Two of these carry each cup beam of a vacuum gripper and let it rise 30 mm when it meets a panel. Datum: the beam's top face.

- Beam: a boss, 35 across, ends at 20 with an M12 thread, 19 deep.
- Fixed sleeve of hard-anodised aluminium: begins at 50 with the beam down; bore 20 up to 200, then 14.5 up to its top at 230.
- Spring: 15 inside and 19 outside, pushes the beam down from the sleeve's inner step at 200; fitted length 75.
- An M12 lock nut, 14.4 high, rests on the sleeve's top and carries the beam.
- The two sleeves of a beam, 550 apart, may be half a millimetre out of place.
- Load: 300 N pull, and 130 N sideways at the cups, 88 below the datum.
- Runs dry, in wood dust. 2,400 a year.

A dry sliding rod should not depend on a coating, so I turn it from stainless 303, which cuts well at 2,400 a year.

The body is 19 mm from 20 to 125, with 1 mm of play in the sleeve. Above it a 13 mm stem has 1.5 mm. Together they allow for sleeves that are out of place, so the beam doesn't jam. The step at 125 carries the spring, 75 mm below the sleeve's own step, and the stem fits inside the coils.

Sideways load bends the rod most at the sleeve's mouth: 130 N × 138 mm is 18 Nm, or 27 MPa on 19 mm. At the foot the 19 mm shoulder seats on the boss, so the M12 thread isn't bent alone. That holds only while the rod is tight in the boss: a loose one bends in the thread's 9.4 mm relief, where 130 N × 108 mm is 14 Nm, or 172 MPa. Round all over, it would give a spanner no hold to tighten it, or to keep it still when the lock nut comes off. So it has two flats, 17 mm across, from 24 to 34, where they are in reach below the sleeve. There 130 N × 122 mm is 16 Nm, or 25 MPa, still less than at the mouth. The flats slide into the sleeve as the beam rises, so their edges are broken, lest they catch on its mouth or scrape its bore. Both threads have a 9.4 mm relief, which lets shoulder and nut seat fully. The upper thread runs to 250, so it passes right through the lock nut and its locking ring.

The model, in build123d:

```python
"""Hanger rod."""

import math
from build123d import *

UP = (0, 0, 1)
ORIGIN = (0, 0, 0)
CUT = Mode.SUBTRACT


def chamfered(profile):
    """Corners (u, v) or (u, v, chamfer) as plain points."""
    points = []
    for before, corner, after in zip(profile[-1:] + profile[:-1], profile, profile[1:] + profile[:1]):
        if len(corner) == 2:
            points.append(corner)
            continue
        for other in (before, after):
            share = corner[2] / math.dist(corner[:2], other[:2])
            points.append((corner[0] + (other[0] - corner[0]) * share, corner[1] + (other[1] - corner[1]) * share))
    return points


def turn(profile, at=ORIGIN, way=UP, mode=Mode.ADD):
    """Revolves a half section of (radius, height) about the axis through at."""
    plane = Plane(at, z_dir=way)
    half = Face(Wire.make_polygon([plane.from_local_coords((r, 0, z)) for r, z in chamfered(profile)]))
    revolve(half, Axis(at, way), mode=mode)


def tube_section(bore, d, z0, z1, edge=0):
    corners = [(bore / 2, z0), (d / 2, z0), (d / 2, z1), (bore / 2, z1)]
    return [(r, z, edge) if r and edge else (r, z) for r, z in corners]


FOOT_BOSS_H = 20
HANGER_STEP = 125
SLEEVE_TOP = 230
HANGER_PLAY, HANGER_STEM = 1, 13  # loose in the sleeve by 1 and 1.5, for the spread of the two guides
HANGER = [(0, 3), (6, 3, 1), (6, FOOT_BOSS_H), (10 - HANGER_PLAY / 2, FOOT_BOSS_H, 0.5), (10 - HANGER_PLAY / 2, HANGER_STEP, 0.5), (HANGER_STEM / 2, HANGER_STEP), (HANGER_STEM / 2, SLEEVE_TOP), (6, SLEEVE_TOP), (6, SLEEVE_TOP + 20, 1), (0, SLEEVE_TOP + 20)]
RELIEF_D, RELIEF_L = 9.4, 4  # DIN 76 thread reliefs
HANGER_RELIEFS = (FOOT_BOSS_H - RELIEF_L, SLEEVE_TOP)
FLATS_W, FLATS_L, FLATS_Z = 17, 10, 29  # for a spanner: across, length, middle; edges broken, as they enter the sleeve

with BuildPart() as rod:
    turn(HANGER)
    for z in HANGER_RELIEFS:
        turn(tube_section(RELIEF_D, 13, z, z + RELIEF_L), mode=CUT)
    with Locations(*[(s * (FLATS_W / 2 + 5), 0, FLATS_Z) for s in (-1, 1)]):
        Box(10, 20, FLATS_L, mode=CUT)

result = rod.part
```
